The shell is the turning body of a disc-brake bicycle hub. Positions run from the middle between the dropouts, plus toward the brake.

- Spokes: 32, of 2 mm, half on each side.
- Rotor: six M5 screws on a 44 mm circle, seat at +52.25.
- Freehub core: shoulder at −17; eight keys, tip radius 2.08 mm on a 21.5 mm circle, flanks 36°, 9 mm long; then a 19.97 mm pilot to −1.
- Core bolt: M16, entering from the disc side, head 21.5 × 9 mm seated at +3.5.
- Turning sleeve: 37 mm diameter up to −24, 32 mm up to −19.
- Freehub seal: 38.9 mm bead, −21.7 to −20.5.
- Bearing: 26 × 8 mm from +39, shifting 0.2 mm either way.
- Bearing seal: 27.6 mm bead, +47 to +48.2. Cap: 28.4 mm, ending at +49.55.
- 200 N·m drive, 30 °C brake heat.
- 50,000 a year.

At this volume a forging in 6061-T6 pays for its dies; turning from bar would start with at least 730 g. The forging is then turned all over, the lobes and keyways milled, and the shell anodised with its seats masked.

The flanges are 67 mm across and 3.2 mm thick, with sixteen 2.6 mm holes each, turned half a pitch from one side to the other. The barrel is 27 mm over a 23 mm bore, which lets the bolt head through.

A 4 mm web takes the bolt's clamp. The keyways are 0.12 mm larger in radius than the keys, so only the straight flanks bear, 1.33 mm deep at a mean radius of 11.42 mm. The play lets the core turn 0.8° before they meet, outer edge first, and the aluminium there yields until they bed in; 200 N·m then puts about 180 MPa on them on average, and 6061-T6 yields at about 275 MPa.

The bearing seat is 25.975 mm. Thirty degrees takes 0.009 mm from the 0.025 mm of interference. Its step lies at +38.7, so a bearing shifted 0.2 mm inboard still has 0.1 mm to spare. The rotor boss is cut into six lobes, which saves metal between the screws.

The model, in build123d:

```python
"""Shell."""

from math import cos, radians, sin
from build123d import *

WIDTH = 135
EDGE = 0.3  # edge break
BEARING_D = 26
BEARING_W = 8
SHELL_SEAT_D = BEARING_D - 0.025  # still tight when the brake has warmed the aluminium
DISC_STEP_X = 39
SEAT_SPARE = 0.3  # the seat runs on past its bearing, so a bearing shifted 0.2 mm inboard stays off the step
SHELL_STEP_X = DISC_STEP_X - SEAT_SPARE
FLANGE_D, FLANGE_T, RIM_R = 67, 3.2, 1.4
DRIVE_FLANGE_X, DISC_FLANGE_X = -18.6, 33  # inner faces
BARREL_D, CONE_D, CONE_X, NECK_D = 27, 39, 2.5, 35
COLLAR_D, COLLAR_X = 40, -24.8
SPOKES, SPOKE_PCD, SPOKE_D = 16, 58, 2.6
SPOKE_SINK_D = 3.4  # countersinks on the outer faces
ROTOR_BOLTS, ROTOR_PCD, ROTOR_THREAD = 6, 44, 5  # IS six-bolt rotor mount
ROTOR_X = WIDTH / 2 - 15.25
LOBE_R, LOBE_FLANK, VALLEY_R = 3.75, 33, 6.5
LOBE_ROOT_X, LOBE_TIP_X, BOSS_D = 42.5, 46.3, 52
RECESS_D, RECESS_X = 37.5, -20.5  # seal recess
WELL_D, SEAT_X = 33, -17  # room for the sleeve's skirt, and seat of the core
KEYS, KEY_PCD, KEY_R, KEY_FLANK, KEY_DEPTH = 8, 21.5, 2.2, 36, 9.5  # spline of the core
PILOT_D, SOCKET_DEPTH = 20, 16.5
SHELL_BORE, BOLT_HOLE, BOLT_X = 23, 16.5, 3.5
CAP_D = 28.4
CAP_SEAT_D, CAP_SEAT_DEPTH = CAP_D - 0.08, 2.7  # the cap is pressed down to the floor
BEAD_H = 0.5
BEAD_GROOVE_W = 1.7
DUST_SEAL_BORE = BEARING_D + 0.2
SPOKE_TURN = -1.5
DRIVE_SPOKE_TURN = SPOKE_TURN + 180 / SPOKES


def rounded(corners):
    """A face from corners (x, y) or (x, y, fillet radius)."""
    with BuildSketch() as face:
        with BuildLine():
            Polyline([corner[:2] for corner in corners], close=True)
        make_face()
        for x, y, radius in (corner for corner in corners if len(corner) == 3):
            fillet(face.vertices().sort_by_distance((x, y, 0))[0], radius)
    return face.sketch


def turned(half_section):
    with BuildPart() as body:
        with BuildSketch(Plane.XZ):
            add(rounded(half_section))
        revolve(axis=Axis.Z)
    return body.part


def polar(radius, angle):
    return radius * cos(radians(angle)), radius * sin(radians(angle))


SHELL_DRIVE_END = [
    (COLLAR_D / 2, COLLAR_X, 0.5),
    (COLLAR_D / 2, DRIVE_FLANGE_X - FLANGE_T, 2),
    (FLANGE_D / 2, DRIVE_FLANGE_X - FLANGE_T, RIM_R)]
SHELL_WAIST = [
    (FLANGE_D / 2, DRIVE_FLANGE_X, RIM_R),
    (CONE_D / 2, DRIVE_FLANGE_X, 3),
    (BARREL_D / 2, CONE_X, 10),
    (BARREL_D / 2, DISC_FLANGE_X, 6),
    (FLANGE_D / 2, DISC_FLANGE_X, RIM_R)]
SHELL_NECK = [
    (FLANGE_D / 2, DISC_FLANGE_X + FLANGE_T, RIM_R),
    (NECK_D / 2, DISC_FLANGE_X + FLANGE_T, 2.5),
    (NECK_D / 2, LOBE_ROOT_X, 2.5),
    (BOSS_D / 2, LOBE_TIP_X, 1),
    (BOSS_D / 2, ROTOR_X, 1)]
SHELL_DISC_BORE = [
    (CAP_SEAT_D / 2 + EDGE, ROTOR_X),
    (CAP_SEAT_D / 2, ROTOR_X - 2 * EDGE),
    (CAP_SEAT_D / 2, ROTOR_X - CAP_SEAT_DEPTH),
    (DUST_SEAL_BORE / 2, ROTOR_X - CAP_SEAT_DEPTH, EDGE),
    (DUST_SEAL_BORE / 2, DISC_STEP_X + BEARING_W),
    (SHELL_SEAT_D / 2, DISC_STEP_X + BEARING_W - EDGE),
    (SHELL_SEAT_D / 2, SHELL_STEP_X),
    (SHELL_BORE / 2, SHELL_STEP_X)]
SHELL_DRIVE_BORE = [
    (RECESS_D / 2 + EDGE, COLLAR_X),
    (RECESS_D / 2, COLLAR_X + EDGE),
    (RECESS_D / 2, RECESS_X),
    (WELL_D / 2, RECESS_X),
    (WELL_D / 2, SEAT_X, 1.5),
    (PILOT_D / 2, SEAT_X),
    (PILOT_D / 2, SEAT_X + SOCKET_DEPTH),
    (BOLT_HOLE / 2, SEAT_X + SOCKET_DEPTH)]
FREEHUB_SEAL_GROOVE = RECESS_D + 2 * BEAD_H, RECESS_X - BEAD_GROOVE_W, BEAD_GROOVE_W
DUST_SEAL_GROOVE = DUST_SEAL_BORE + 2 * BEAD_H, DISC_STEP_X + BEARING_W, BEAD_GROOVE_W


def star(count, pitch_circle, tip_r, flank, valley_r):
    """Lobes with round tips about a pitch circle, straight flanks and round valleys."""
    step = 360 / count
    tip = pitch_circle / 2 + tip_r / sin(radians(flank))
    valley = tip * sin(radians(flank)) / sin(radians(flank + step / 2))
    corners = []
    for i in range(count):
        corners += [(*polar(tip, i * step), tip_r), (*polar(valley, (i + 0.5) * step), valley_r)]
    return corners


LOBES = star(ROTOR_BOLTS, ROTOR_PCD, LOBE_R, LOBE_FLANK, VALLEY_R)
SHELL_KEYWAYS = star(KEYS, KEY_PCD, KEY_R, KEY_FLANK, KEY_R)

with BuildPart() as shell:
    add(turned([*SHELL_DRIVE_END, *SHELL_WAIST, *SHELL_NECK, *SHELL_DISC_BORE,
                (SHELL_BORE / 2, BOLT_X), (BOLT_HOLE / 2, BOLT_X), *SHELL_DRIVE_BORE[::-1]]))
    with BuildSketch(Plane.XY.offset(ROTOR_X)):  # rotor lobes and their threads
        Circle(BOSS_D)
        add(rounded(LOBES), mode=Mode.SUBTRACT)
        with PolarLocations(ROTOR_PCD / 2, ROTOR_BOLTS):
            Circle(ROTOR_THREAD / 2)
    extrude(amount=LOBE_ROOT_X - 1 - ROTOR_X, mode=Mode.SUBTRACT)
    with Locations((0, 0, DISC_FLANGE_X + FLANGE_T)), PolarLocations(SPOKE_PCD / 2, SPOKES, SPOKE_TURN):
        CounterSinkHole(SPOKE_D / 2, SPOKE_SINK_D / 2, FLANGE_T, 90)
    with Locations((0, 0, DRIVE_FLANGE_X - FLANGE_T)), PolarLocations(SPOKE_PCD / 2, SPOKES, DRIVE_SPOKE_TURN):
        with Locations(Rot(180, 0, 0)):
            CounterSinkHole(SPOKE_D / 2, SPOKE_SINK_D / 2, FLANGE_T, 90)
    with BuildSketch(Plane.XY.offset(SEAT_X)):
        add(rounded(SHELL_KEYWAYS))
    extrude(amount=KEY_DEPTH, mode=Mode.SUBTRACT)
    for diameter, start, width in (FREEHUB_SEAL_GROOVE, DUST_SEAL_GROOVE):
        with BuildSketch(Plane.XY.offset(start)):
            Circle(diameter / 2)
        extrude(amount=width, mode=Mode.SUBTRACT)

result = shell.part
```
